I need the first shaft of a vehicle's gearbox. It takes up to 48 N m from an electric motor, at up to 5,800 rpm, and drives the first gear. Positions are along its axis from the case's joint; the motor is on the negative side.

- Motor: face at −70, splined bore, module 0.8, 19 teeth, 20°, from −108 to −74.
- Lip seal for a 20 mm shaft, from −67 to −60. The shaft enters it splined end first.
- Two ball bearings, 20 mm bore and 14 wide: −59 to −45, and 45 to 59. They are tight on the shaft and slide in the case.
- The gear to be driven: 61 teeth, module 2, 15° left-hand helix, face from −38 to −16, its axis 80.75 mm away.

It runs in oil and reverses often. We build 20 a year.

The distance between the axes fixes the pinion: 80.75 × cos 15° = 78, which at module 2 leaves 17 teeth, right-handed. So small a pinion is best cut straight into the shaft. It runs from −40 to −14, 2 mm past the gear at each end, so the full face works in spite of end float.

At 48 N m the teeth push with 48 / 0.0176 = 2.7 kN, and they reverse. I choose 16MnCr5, case-hardened for a hard flank over a tough core. The shaft is turned, hobbed, hardened, then ground on its journals between centre holes.

Shoulders of 25 mm locate both bearings on their 20 mm seats. The seal runs on the same ground diameter.

The motor's spline is 20 mm long and 16.8 mm over its tips, so it passes the seal freely, and a short cone opens the lip. Behind it a 13 mm neck lets the hob run out. That is the thinnest section: 48,000 / 431 = 111 MPa in shear.

The model, in build123d:

```python
"""Input shaft."""

import math
from build123d import *

CASE_DEPTH = 70
CASE_ROOM = 45
FIRST_MODULE = 2
PINION_TEETH = 17
BACKLASH = 0.12
HELIX = 15
FIRST_PINION = (-40, -14)
MOTOR_SPLINE = (0.8, 19)
COUPLING = (-106, -86)
ADD = Mode.ADD
CUT = Mode.SUBTRACT
CENTRE_DEPTH = 3.5  # of the centre holes in the shafts' ends
TIGHT = 0.012


def sin(degrees):
    return math.sin(math.radians(degrees))


def cos(degrees):
    return math.cos(math.radians(degrees))


def tan(degrees):
    return math.tan(math.radians(degrees))


def slope(rise, run):
    return math.degrees(math.atan2(rise, run))


def polar(radius, degrees, x=0, y=0):
    return x + radius * cos(degrees), y + radius * sin(degrees)


def rounded(points):
    """A polygon's face; a third number rounds that corner."""
    corners, edges = [], []
    for a, b, c in zip([points[-1], *points], points, [*points[1:], points[0]]):
        corner, radius = Vector(*b[:2]), b[2] if len(b) > 2 else 0
        back, ahead = ((Vector(*p[:2]) - corner).normalized() for p in (a, c))
        half = back.get_angle(ahead) / 2
        corners.append([corner + back * radius / tan(half), corner + (back + ahead).normalized() * (radius / sin(half) - radius), corner + ahead * radius / tan(half)] if radius > 0 else [corner])
    for this, following in zip(corners, [*corners[1:], corners[0]]):
        edges += [Edge.make_three_point_arc(*this)] if len(this) > 1 else []
        edges += [Edge.make_line(this[-1], following[0])] if (following[0] - this[-1]).length > 1e-6 else []
    return Face(Wire(edges))


def disc(d, x=0, y=0):
    return Face(Wire.make_circle(d / 2, Plane((x, y, 0))))


def toothed(module, teeth, helix=0, play=0):
    """A gear's or a spline's section: 20 degree involute teeth, the first on +x; with play, the bore that takes it."""
    pitch = module * teeth / 2 / cos(helix)
    base, root, tip = pitch * cos(slope(tan(20), cos(helix))), pitch - (1 if play else 1.25) * module, pitch + (1.2 if play else 1) * module
    roll = lambda r: math.degrees(math.sqrt(r * r - base * base) / base - math.acos(base / r))
    half = lambda r: 90 / teeth + math.degrees((play - BACKLASH) / 2 / pitch) + roll(pitch) - roll(max(r, base))
    foot, edges = max(base, root), []
    for k in range(teeth):
        at = lambda r, side, tooth=k: polar(r, 360 * tooth / teeth + side * half(r))
        edges += [Edge.make_three_point_arc(*(at(r, side) for r in (low, (2 * low + high) / 3, high))) for side in (-1, 1) for low, high in (((foot, pitch), (pitch, tip)) if helix else ((foot, tip),))]
        edges += [Edge.make_line(at(root, side), at(foot, side)) for side in (-1, 1) if foot > root]
        edges += [Edge.make_line(at(tip, -1), at(tip, 1)), Edge.make_line(at(root, 1), at(root, -1, k + 1))]
    return Face(Wire(edges))


def pad(sketch, start, end, plane=Plane.XY, mode=ADD):
    """Extrudes a sketch between two heights over a plane."""
    return extrude(plane.offset(start) * sketch, amount=end - start, dir=plane.z_dir, mode=mode)


def pocket(sketch, start, end, plane=Plane.XY):
    return pad(sketch, start, end, plane, CUT)


def turned(profile, mode=ADD, place=Location()):
    """Revolves a profile of (radius, z) about the z axis of a place."""
    plane = Plane(place)
    return revolve(place * (Plane.XZ * (profile if isinstance(profile, Face) else rounded(profile))), Axis(plane.origin, plane.z_dir), mode=mode)


def centre_hole(z, out):
    """The 60 degree seat for the tailstock in the end of a shaft that faces out (1 or -1) along z."""
    turned([(0, z), (CENTRE_DEPTH * tan(30), z), (0, z - out * CENTRE_DEPTH)], CUT)


def stepped(*steps, lead_in=0.5):
    """A shaft's profile from (diameter, z) at which each step ends, after the z at which the first begins; a step that names a second diameter tapers to it."""
    points, z = [], steps[0]
    for d, end, *taper in steps[1:]:
        points, z = [*points, *[(d / 2, z)] * (points[-1:] != [(d / 2, z)]), ((taper or [d])[0] / 2, end)], end
    (r0, z0), (r1, z1) = points[0], points[-1]
    return [(0, z0), (r0 - lead_in, z0), (r0, z0 + lead_in), *points[1:-1], (r1, z1 - lead_in), (r1 - lead_in, z1), (0, z1)]


def tip_diameter(module, teeth, helix=0):
    return round(module * (teeth / cos(helix) + 2), 2)


def neck_diameter(module, teeth):
    """Behind a spline, where the hob runs out."""
    return math.floor(module * (teeth - 2.5))


JOURNAL = CASE_ROOM + 14
INPUT_PROFILE = stepped(COUPLING[0], (tip_diameter(*MOTOR_SPLINE), COUPLING[1]), (neck_diameter(*MOTOR_SPLINE), -CASE_DEPTH - 3), (17.8, -CASE_DEPTH, 20 + TIGHT), (20 + TIGHT, -CASE_ROOM),
                        (25, FIRST_PINION[0]), (tip_diameter(FIRST_MODULE, PINION_TEETH, HELIX), FIRST_PINION[1]), (25, CASE_ROOM), (20 + TIGHT, JOURNAL))


def cut_teeth(module, teeth, span, helix=0):
    """A positive helix is right-handed; the first tooth crosses +x in the middle of the span."""
    gaps, width = (disc(tip_diameter(module, teeth, helix) + 4) - toothed(module, teeth, helix)).face(), span[1] - span[0]
    twist = math.degrees(2 * width * sin(helix) / module / teeth)
    if helix:
        add(Solid.extrude_linear_with_rotation(Pos(0, 0, span[0]) * Rot(0, 0, -twist / 2) * gaps, (0, 0, span[0]), (0, 0, width), twist), mode=CUT)
    else:
        pocket(gaps, *span)


with BuildPart() as shaft:
    turned(INPUT_PROFILE)
    centre_hole(COUPLING[0], -1)
    centre_hole(JOURNAL, 1)
    cut_teeth(FIRST_MODULE, PINION_TEETH, FIRST_PINION, HELIX)
    cut_teeth(*MOTOR_SPLINE, COUPLING)

result = shaft.part
```
